Design the frame that ties a metronome's clockwork to its front plate; 100,000 a year, indoors. Datum: case middle (x), floor (z), the plate's front face (y, backward). The plate is 1 mm thick.

The gear train comes as a cage between two plastic cheeks, outer faces at x = −11.4 and 6.6, z = 47 to 83, y = 1.1 to 33.2. Each cheek has two round bosses 0.8 mm high at y = 18: 9 mm at z = 69 and 4 mm at z = 51.5. They set the arbors' places. The cage is fitted from the front, and the plate then closes it in.

The pendulum's axis is x = 0, z = 36. Its rear bearing has a knurled 3.58 mm seat and belongs at y = 34 to 34.8. Parts on the shaft sweep a 4 mm radius. Two M2 screws clamp you to the plate at x = ±10, z = 36.

A pawl with two 1.5 mm rivets sits at x = 2.5, z = 66.5 and 71.5, y = 34, and pushes back with 30 N along z = 62.3. The case leaves x = ±13.3 at the plate, narrowing to ±12.7 at the back, and y = 36. Ribs 1.2 mm thick reach into that room: at z = 29 and 43 to x = ±11.6, and at z = 83.4 to x = −12.5 and 7.7 and y = 35.1, where the rib can back you. The key's dish reaches in to x = 9.6 from z = 57 to 81.

Everything here is a flat face or a hole, so one piece of sheet can do it: 0.8 mm DC01 steel from a progressive die, bent and zinc plated. Bends have an inside radius of one thickness.

The upper part is a U, 18 mm wide inside, which holds the cheeks from both sides. Its limbs have slots open to the front, 9.1 and 4.1 mm wide, that end round at y = 18. The cage slides in until its bosses meet the slots' ends, which puts both arbors in place without a screw.

A neck 9.2 mm wide joins the U's web to a smaller stirrup round the pendulum's axis. The stirrup is 10.8 mm wide inside, clear of the 4 mm sweep, and its flanges lie on the plate with 2.4 mm holes for the screws. The bearing presses into a 3.5 mm hole in the web.

The pawl's push does load the screws. It drives the cage forward in the open slots, so the cheeks press on the plate while the web is pushed away from it. The neck can't carry that alone: 30 N at 21.3 mm above the stirrup is 640 N mm, or 650 MPa in a section of 9.2 × 0.8 mm, over twice DC01's yield. So the U runs up to z = 84.5, where its web goes back 0.3 mm, meets the case's rib and is held. Even the whole push, prying over the flanges' lower edges 5 mm below the screws, would put only 30 × 31.3 / 5 / 2 = 94 N on each, and an M2 screw of class 4.8 holds some 640 N.

The model, in CadQuery:

```python
"""Frame."""

import cadquery as cq

WIDTH = 31
BACK = 38.5
PLATE_T = 1
SCREW_HOLE = 2.4
PIVOT_Z = 36
BRIDGE_SCREW_X = 10
KEY_Y = 18
KEY_Z = 69
MODULE = 0.5
GEAR_TEETH = 60
PINION_TEETH = 10
ESCAPE_Z = KEY_Z - MODULE * (GEAR_TEETH + PINION_TEETH) / 2
PLAY = 0.1
RIVET_D, RIVET_X, RIVET_ZS = 1.5, 2.5, (66.5, 71.5)
SHEET, WEB_Y, LIMB_XS, LIMB_ZS = 0.8, 34, (-11.4, 6.6), (45, 84.5)
STIRRUP_X, STIRRUP_H, FLANGE_X = 5.4, 10, 12.8
CHEEK_BOSSES = (9, 4)
BEARING_D = 3.5

left, right = LIMB_XS
frame = (
    cq.Workplane("XY", origin=(left - SHEET, PLATE_T, LIMB_ZS[0]))
    .box(
        right - left + 2 * SHEET,
        WEB_Y + SHEET - PLATE_T,
        LIMB_ZS[1] - LIMB_ZS[0],
        centered=False,
    )
    .edges("|Z and >Y")
    .fillet(2 * SHEET)
    .faces("<Y or <Z or >Z")
    .shell(-SHEET)
)

# the stirrup that carries the pendulum's rear bearing
stirrup = (
    cq.Workplane("XY", origin=(0, 0, PIVOT_Z))
    .moveTo(0, WEB_Y)
    .lineTo(STIRRUP_X - SHEET, WEB_Y)
    .tangentArcPoint((SHEET, -SHEET))
    .lineTo(STIRRUP_X, PLATE_T + 2 * SHEET)
    .tangentArcPoint((2 * SHEET, -2 * SHEET))
    .lineTo(FLANGE_X, PLATE_T)
    .lineTo(FLANGE_X, PLATE_T + SHEET)
    .lineTo(STIRRUP_X + 2 * SHEET, PLATE_T + SHEET)
    .tangentArcPoint((-SHEET, SHEET))
    .lineTo(STIRRUP_X + SHEET, WEB_Y - SHEET)
    .tangentArcPoint((-2 * SHEET, 2 * SHEET))
    .lineTo(0, WEB_Y + SHEET)
    .close()
    .extrude(STIRRUP_H / 2, both=True)
    .mirror("YZ", union=True)
)
web = cq.Workplane("XY", origin=(0, WEB_Y, PIVOT_Z)).box(
    2 * (STIRRUP_X - SHEET), SHEET, LIMB_ZS[0] - PIVOT_Z, centered=(True, False, False)
)
frame = frame.union(stirrup.union(web))

# slots for the cheeks' bosses
for z, d in zip((KEY_Z, ESCAPE_Z), CHEEK_BOSSES):
    slot = (
        cq.Workplane("YZ", origin=(0, 0, z))
        .slot2D(2 * KEY_Y + d + PLAY, d + PLAY)
        .extrude(WIDTH, both=True)
    )
    frame = frame.cut(slot)

bearing_hole = cq.Workplane("XZ").center(0, PIVOT_Z).circle(BEARING_D / 2).extrude(-BACK)
screw_holes = (
    cq.Workplane("XZ")
    .pushPoints([(-BRIDGE_SCREW_X, PIVOT_Z), (BRIDGE_SCREW_X, PIVOT_Z)])
    .circle(SCREW_HOLE / 2)
    .extrude(-BACK)
)
rivet_holes = (
    cq.Workplane("XZ")
    .pushPoints([(RIVET_X, z) for z in RIVET_ZS])
    .circle((RIVET_D + PLAY) / 2)
    .extrude(-BACK)
)

result = frame.cut(bearing_hole).cut(screw_holes).cut(rivet_holes)
```
